- Closes one end of a water-filled artificial muscle and anchors its springs. Two are needed a year.
- Datum: the face that bears on a bracket; distances run into the muscle.
- Bracket: about 5 mm thick, with a 22 mm pilot hole and clearance holes for M3 at ±17 mm, 1.5 mm below the axis.
- Water fitting: G1/4 male, 7.5 mm long, sealed by an O-ring on its face, entering through the pilot hole.
- Sleeve: soft silicone, 43 mm bore, starting at 3 mm and held by two 3.6 mm cable ties.
- Spring holder: a 12.5 mm eye from 22.5 to 34.8 mm, with a 3 mm cross pin at 27.5 mm. Spring ends reach back to 18.5 mm.
- Load: 100 N through the pin.
- Water at 15 to 90 °C and 0.1 bar must pass through, and trapped air must get out at the top.

Hot and cold water, a pipe thread and a round seal seat point to a turned part in stainless 304.

A 21.5 mm spigot, 2 mm long, centres the plug in the bracket, and the fitting's O-ring seals on its end. The seat is 43.4 mm across, so the sleeve is stretched onto it; two grooves 0.8 mm deep keep the ties in place. The seat ends at 18 mm, just short of the spring ends.

A 12 mm lug carries the pin. With the 8 mm water bore its walls are 2 mm, and 100 N on a 3 mm pin gives 100 / (2 × 2 × 3) = 8 MPa. Water passes on both sides of the pin.

A 2.5 mm hole in the inner face, 18 mm above the axis, meets a 3 mm cross drilling to the bore and draws off air. The sleeve covers the drilling's outer end. The M3 holes are blind, so they cannot leak, and their offset lets the plug fit only with the vent upward.

The part in CadQuery (millimetres):

```python
"""End plug."""

import math
import cadquery as cq

G14 = (13.157, 1.337)
TAP_DRILL = {3: 2.5, 4: 3.3, G14[0]: 11.8}
DRILL_POINT = 118
PLAY = 0.5  # across laser-cut and printed holes
PILOT_D = 22
PLUG_SCREWS = [(-17, -1.5), (17, -1.5)]  # below the axis, so that a plug fits only with its vent upward
SLEEVE_D = 46
SLEEVE_WALL = 1.5  # Shore 00-30, as it is stretched; 2.3 when slack
SEAT_D, SEAT_END = SLEEVE_D - 2 * SLEEVE_WALL + 0.4, 18
SPIGOT_D, SPIGOT_LEN = PILOT_D - PLAY, 2
EDGE, LEAD_IN = 0.5, 1
GROOVES, GROOVE_W, GROOVE_DEPTH = (6.5, 11.5), 2, 0.8  # one under each tie
EYE_D, LUG_END = 12.5, 34.5  # nose of the plug
LUG_D = EYE_D - PLAY
PORT_TAP, PORT_DRILL, BORE_D = 10, 13, 8  # water way, which sends a jet along the middle of the bundle
VENT_D, VENT_AT, VENT_MOUTH_D, VENT_MOUTH_R = 3, 15, 2.5, 18  # draws air off the top of the sleeve, on the wet side of the ties
PLUG_TAP, PLUG_DRILL = 6.5, 8.5  # blind
PIN_BORE = 3.2
PIN_AT = 27.5


def turned(points):
    """A closed outline of (radius, z), revolved about Z."""
    return cq.Workplane("XZ").polyline(points).close().revolve(360, (0, 0, 0), (0, 1, 0))


def drilled(d, depth):
    """The room that a twist drill leaves, from z = 0 upward."""
    return turned([(0, 0), (d / 2, 0), (d / 2, depth), (0, depth + d / 2 / math.tan(math.radians(DRILL_POINT / 2)))])


PLUG_BACK = [(SPIGOT_D / 2 - EDGE, -SPIGOT_LEN), (SPIGOT_D / 2, EDGE - SPIGOT_LEN), (SPIGOT_D / 2, 0), (SEAT_D / 2 - EDGE, 0), (SEAT_D / 2, LEAD_IN)]
PLUG_NOSE = [(SEAT_D / 2, SEAT_END - LEAD_IN), (SEAT_D / 2 - EDGE, SEAT_END), (LUG_D / 2, SEAT_END), (LUG_D / 2, LUG_END - EDGE), (LUG_D / 2 - EDGE, LUG_END)]

part = turned([(0, -SPIGOT_LEN), *PLUG_BACK, *PLUG_NOSE, (0, LUG_END)])
for z in GROOVES:
    part = part.cut(
        cq.Workplane("XY", origin=(0, 0, z - GROOVE_W / 2))
        .circle((SEAT_D + 1) / 2)
        .circle(SEAT_D / 2 - GROOVE_DEPTH)
        .extrude(GROOVE_W)
    )
part = part.faces(">Z").workplane().hole(BORE_D)

# G1/4 port
part = part.cut(drilled(TAP_DRILL[G14[0]], PORT_DRILL).translate((0, 0, -SPIGOT_LEN)))
part = part.cut(cq.Workplane("XY", origin=(0, 0, -SPIGOT_LEN)).circle(G14[0] / 2).extrude(PORT_TAP))

pilot = drilled(TAP_DRILL[3], PLUG_DRILL)
for x, y in PLUG_SCREWS:
    part = part.cut(pilot.translate((x, y, 0)))
part = part.cut(cq.Workplane("XY").pushPoints(PLUG_SCREWS).circle(1.5).extrude(PLUG_TAP))

pin = cq.Workplane("YZ", origin=(0, 0, PIN_AT)).circle(PIN_BORE / 2).extrude(LUG_D, both=True)
vent = cq.Workplane("XZ", origin=(0, 0, VENT_AT)).circle(VENT_D / 2).extrude(-SEAT_D)
vent_mouth = cq.Workplane("XY", origin=(0, VENT_MOUTH_R, VENT_AT)).circle(VENT_MOUTH_D / 2).extrude(SEAT_END)

result = part.cut(pin).cut(vent).cut(vent_mouth)
```
